- Clear window and housing for a signal lamp that closes the outboard end of a drone's arm clamp. IPX7, spray, -20 to 55 °C.
- Datum: the clamp's end face, z = 0, outward positive; y points down.
- Clamp: 38.2 mm bore; end face 41 mm across, its edge coned back at 30° to 45 mm. Two M3 screws enter from the sides at z -10.5, their tips 14.2 mm from the axis.
- Lamp board: 33.4 mm disc, 1.6 thick, outer face at z -1, with a notch 1.8 wide at its top.
- A round silicone plug behind the board seals against the dome's inside.
- A rubber strip under the clamp needs a socket for its peg: 3.6 wide, y 27 to 30, z -3.3 to 0.7.
- Room outward: 20 mm.
- Made 4,000 times a year.

Light must get out and knocks must not break it, so it is clear polycarbonate, moulded in a polished tool.

A skirt 37.7 mm across slides 17 mm into the clamp's bore. Its screw holes lie 6.5 mm from the end, over two screw diameters, because polycarbonate cracks from holes near an edge. They are 3.4 mm and drilled after moulding, which saves side cores. The skirt's smooth inside is the plug's sealing face.

Three ledges stop the board at z -1, and a key in its notch sets its angle. The window stands 14.6 mm out with walls of about 2 mm, and carries nine ribs 0.9 mm high.

A foot 17.6 mm wide reaches down to y 33.7 and is hollowed by three pockets, which keep its outer walls and webs near 1.5 mm. The middle one, 3.9 mm wide, takes the strip's peg. Between the pockets and the lamp's room the plastic is still 3.4 to 4.6 mm thick, and the gusset on the foot's front about 3.6 mm, so sinks or voids may show there. Faces along the pull have about 1° of draft, the skirt's outside 0.6°.

CAD program (CadQuery, mm):

```python
"""Lamp dome."""

from math import radians, tan
import cadquery as cq

CLEARANCE = {2.5: 2.7, 3: 3.4, 4: 4.5, 5: 5.5}
BOX_X0 = -43.7
BARREL_R = 22.5
NOSE_L, NOSE_ANGLE = 3.5, 30
NOSE_X, NOSE_R = BOX_X0 - NOSE_L, BARREL_R - NOSE_L * tan(radians(NOSE_ANGLE))
DOME_SCREW_X = -36.7
DOME_PROFILE = ((19.6, 0), (19, 6.5), (17.2, 14.6), (12, 14.6), (10.3, 12.6), (0, 13.2))
DOME_WALL, DOME_EDGE_R, DOME_RIBS, DOME_RIB_W, DOME_RIB_H, MOULD_DRAFT = 2, 2.5, 9, 3, 0.9, 1
SKIRT_R, SKIRT_IN_R, SKIRT_L = 18.85, 17, 17  # it runs on over two diameters past the screws
LEDGE_R = 15.3
LEDGE_W = 1.4
LAMP_BOARD_Z = -1
LAMP_BOARD_T = 1.6
FOOT_HALF, FOOT_Y, FOOT_FRONT, FOOT_BACK, FOOT_WALL, FOOT_POCKET_Y, FOOT_POCKET_W = 8.8, 33.7, 5.5, 3.3, 1.7, 20.3, 3.9
FOOT_WEB, GUSSET_W, GUSSET_Y = 1.3, 3.4, 16


def rounded(corners):
    """A face from corners (x, y) or (x, y, radius)."""
    wire = cq.Wire.makePolygon([cq.Vector(*c[:2]) for c in corners], close=True)
    for c in corners:
        if len(c) > 2:
            point = cq.Vector(*c[:2])
            corner = min(wire.Vertices(), key=lambda v: (v.Center() - point).Length)
            wire = wire.fillet2D(c[2], [corner])
    return cq.Sketch().face(wire)


def spun(corners):
    """A solid of revolution about z from corners (r, z) or (r, z, radius)."""
    return cq.Workplane("XZ").placeSketch(rounded(corners)).revolve(360, (0, 0, 0), (0, 1, 0))


def drafted(corners, z, height, angle):
    """An outline drawn up (or down) from the height z, its sides leaning in by the draft angle."""
    return cq.Workplane("XY", origin=(0, 0, z)).placeSketch(rounded(corners)).extrude(height, taper=angle)


def dome_shell():
    """The dome's outside and its room, as sections (r, z)."""
    (r0, _), (r1, z1), (r2, z2), (r3, _), (r4, z4), (_, z5) = DOME_PROFILE
    lean, w = tan(radians(MOULD_DRAFT)), DOME_WALL
    outside = [(0, 0), (r0, 0), (r1, z1, 20), (r2, z2, DOME_EDGE_R), (r3, z2, 1), (r4, z4, 1), (0, z5)]
    room = [
        (0, -SKIRT_L),
        (SKIRT_IN_R + SKIRT_L * lean, -SKIRT_L),
        (SKIRT_IN_R - z1 * lean, z1, 15),
        (r2 - w + 0.3, z2 - w, 0.8),
        (r3 + 1, z2 - w, 1),
        (r4 + 1, z4 - w, 2),
        (0, z5 - w),
    ]
    return outside, room


def dome_body():
    """The dome as moulded."""
    outside, room = dome_shell()
    lean = tan(radians(MOULD_DRAFT))
    (r0, _), (r1, z1), (r2, z2), (r3, _), *_ = DOME_PROFILE
    h = DOME_RIB_H
    ribs = (
        cq.Workplane("XY")
        .polarArray(r0 - 4, 90, 360, DOME_RIBS)
        .rect(14, DOME_RIB_W + 0.5)
        .extrude(z2 + 2, taper=MOULD_DRAFT)
        .intersect(spun([
            (r3, 0),
            (r0 + h, 0),
            (r1 + h, z1, 20),
            (r2 + h - 0.2, z2 + h, DOME_EDGE_R + h),
            (r3 + 0.6, z2 + h),
            (r3, z2 - 1),
        ]))
    )

    # the part of the foot that lies against the nose
    heel = drafted(
        [(-FOOT_HALF, GUSSET_Y), (FOOT_HALF, GUSSET_Y), (FOOT_HALF, FOOT_Y, 1.2), (-FOOT_HALF, FOOT_Y, 1.2)],
        0, -FOOT_BACK, MOULD_DRAFT,
    )
    nose = cq.Solid.makeCone(
        NOSE_R + 0.3 + FOOT_BACK * tan(radians(NOSE_ANGLE)), NOSE_R + 0.3, FOOT_BACK, cq.Vector(0, 0, -FOOT_BACK)
    )
    heel = heel.cut(cq.Workplane(obj=nose))

    # ledges for the board, drawn down from their wide end
    spread = 2 * z2 * lean
    ledges = (
        cq.Workplane("XY", origin=(0, 0, LAMP_BOARD_Z + z2))
        .polarArray(LEDGE_R + 2, 90, 360, 3)
        .rect(4 + spread, LEDGE_W + spread)
        .extrude(-z2, taper=MOULD_DRAFT)
    )
    # key for the board's notch
    key_h = z2 + LAMP_BOARD_T
    spread = 2 * key_h * lean
    key = (
        cq.Workplane("XY", origin=(0, -LEDGE_R - 2.5, LAMP_BOARD_Z - LAMP_BOARD_T + 0.2 + key_h))
        .rect(LEDGE_W + spread, 4 + spread)
        .extrude(-key_h, taper=MOULD_DRAFT)
    )
    hollow = spun(room).cut(ledges).cut(key)

    skirt = cq.Solid.makeCone(SKIRT_R - SKIRT_L * lean * 0.6, SKIRT_R, SKIRT_L, cq.Vector(0, 0, -SKIRT_L))
    foot = drafted(
        [(-FOOT_HALF, GUSSET_Y - 2), (FOOT_HALF, GUSSET_Y - 2), (FOOT_HALF, FOOT_Y, 1.2), (-FOOT_HALF, FOOT_Y, 1.2)],
        0, FOOT_FRONT, MOULD_DRAFT,
    )
    gusset_side = rounded([
        (GUSSET_Y, FOOT_FRONT - 1),
        (FOOT_Y - 0.6, FOOT_FRONT - 1),
        (FOOT_Y - 0.7, FOOT_FRONT + 0.5),
        (GUSSET_Y, z2 - 0.3),
    ])
    gusset = (
        cq.Workplane("XY", origin=(0, FOOT_Y, FOOT_FRONT - 1))
        .rect(GUSSET_W + 0.4, 2 * (FOOT_Y - GUSSET_Y + 1))
        .extrude(z2, taper=MOULD_DRAFT)
        .intersect(cq.Workplane("YZ").placeSketch(gusset_side).extrude(GUSSET_W, both=True))
    )
    dome = (
        spun(outside)
        .union(ribs)
        .union(cq.Workplane(obj=skirt))
        .union(foot)
        .union(heel)
        .union(gusset)
        .cut(hollow)
    )

    pocket = drafted(
        [(i * FOOT_POCKET_W / 2, y, 0.6) for i, y in ((-1, FOOT_POCKET_Y), (1, FOOT_POCKET_Y), (1, FOOT_Y - FOOT_WALL), (-1, FOOT_Y - FOOT_WALL))],
        -FOOT_BACK, FOOT_BACK + FOOT_FRONT - FOOT_WALL, MOULD_DRAFT,
    )
    for i in (-1, 0, 1):
        dome = dome.cut(pocket.translate((i * (FOOT_POCKET_W + FOOT_WEB), 0, 0)))
    return dome


DOME_HOLE_D, DOME_HOLE_Z = CLEARANCE[3], NOSE_X - DOME_SCREW_X

screw_holes = cq.Workplane("YZ", origin=(0, 0, DOME_HOLE_Z)).circle(DOME_HOLE_D / 2).extrude(BARREL_R, both=True)

result = dome_body().cut(screw_holes)
```
